At the front of a spraying drone's landing gear, a cross tube ties the two legs together and carries the front of the tank's tray. This part joins one end of it to a leg. The datum is the crossing of the two axes: the leg is a painted tube of 20 mm, and the cross tube, 18 mm, stands at 86.9 degrees to it, with its square end 14 mm from the leg's axis. In a hard stop with a full tank the joint carries about 75 N along the leg, either way. The leg must not be drilled, and must slide out for replacement, while the cross tube can stay in the part for good. The joint sits in spray and mud. We build 300 a year.

The two tubes need different joints: one that opens and one that stays. I mill both into one block of 6061-T6, 26 mm high and 27 mm wide.

The leg runs in a 20.2 mm bore with 3.4 mm of wall. Paint adds 0.1 to 0.16 mm to the leg's 20 mm, so in a plain 20 mm bore the leg would not slide; this one leaves it at least 0.04 mm. A 2 mm slit runs out through an ear, where one M4 screw, 19 mm from the leg's axis, pinches the bore shut. One half of the ear is drilled clear and the other tapped, so no nut is needed. The clamp grips by friction and leaves the leg whole.

The cross tube is bonded into an 18.1 mm socket, bored at the 86.9 degree angle so that the outside can stay square. The socket starts 14 mm from the leg's axis, which leaves about 3.4 mm between the bores, and gives the glue about 20 mm of length. Anodising protects the block.

The model, in CadQuery:

```python
"""Leg clamp. z up the leg, x toward the cross tube."""

import math
import cadquery as cq

ARM_Z = 492
CLEAR = {2.5: 2.7, 3: 3.4, 4: 4.5, 5: 5.5, 6: 6.6}
PLATE_T, PLATE_GAP = 3, 49
DECK_Z = ARM_Z - PLATE_GAP / 2
BELLY_Z = DECK_Z - PLATE_T
GEAR_X = -36
LEG_D = 20
LEG_TOP = (138, 166, BELLY_Z)
LEG_KNEE = (256, 185, 135)
BRACE_D = 18
TEE_H, TEE_D, TEE_REACH, TEE_SEAT, TEE_EAR, TEE_EAR_W, TEE_SLIT = 26, 27, 34, 14, 19, 14, 2


def leg_point(z, end=1, side=1):
    """The centre of a leg's upper straight at height z."""
    share = (LEG_TOP[2] - z) / (LEG_TOP[2] - LEG_KNEE[2])
    x, y = (a + (b - a) * share for a, b in zip(LEG_TOP[:2], LEG_KNEE[:2]))
    return cq.Vector(GEAR_X + end * x, side * y, z)


def leg_way(end=1, side=1):
    """Up along a leg."""
    return (leg_point(1, end, side) - leg_point(0, end, side)).normalized()


TEE_SKEW = leg_way(-1, -1).getAngle(cq.Vector(0, 1, 0))  # radians

ear = cq.Workplane("XY").box(TEE_EAR + 5, TEE_EAR_W, TEE_H).translate((-(TEE_EAR + 5) / 2, 0, 0))
bore = (
    cq.Workplane("XY")
    .workplane(offset=-TEE_H / 2)
    .circle(LEG_D / 2 + 0.1)  # paint adds up to 0.16 mm to the leg's diameter
    .extrude(TEE_H)
)
slit = cq.Workplane("XY").box(TEE_REACH, TEE_SLIT, TEE_H).translate((-TEE_REACH / 2, 0, 0))

brace_way = cq.Vector(math.sin(TEE_SKEW), 0, math.cos(TEE_SKEW))
brace = (
    cq.Workplane(cq.Plane(origin=brace_way * TEE_SEAT, xDir=(0, 1, 0), normal=brace_way))
    .circle(BRACE_D / 2 + 0.05)
    .extrude(TEE_REACH)
)

ear_plane = cq.Workplane("XZ", origin=(-TEE_EAR, 0, 0))
screw_clearance = ear_plane.circle(CLEAR[4] / 2).extrude(-TEE_D)
screw_core = ear_plane.circle(2).extrude(TEE_D)

clamp = (
    cq.Workplane("XY")
    .workplane(offset=-TEE_H / 2)
    .moveTo(0, -TEE_D / 2)
    .lineTo(TEE_REACH, -TEE_D / 2)
    .lineTo(TEE_REACH, TEE_D / 2)
    .lineTo(0, TEE_D / 2)
    .threePointArc((-TEE_D / 2, 0), (0, -TEE_D / 2))
    .close()
    .extrude(TEE_H)
    .union(ear)
    # the inside corners, at which a cutter's radius stays
    .edges(cq.selectors.BoxSelector((-TEE_D / 2, -TEE_EAR_W, -1), (-1, TEE_EAR_W, 1)))
    .fillet(3.5)
    .cut(bore)
    .cut(slit)
    .cut(brace)
    .cut(screw_clearance)
    .cut(screw_core)
)

result = clamp
```
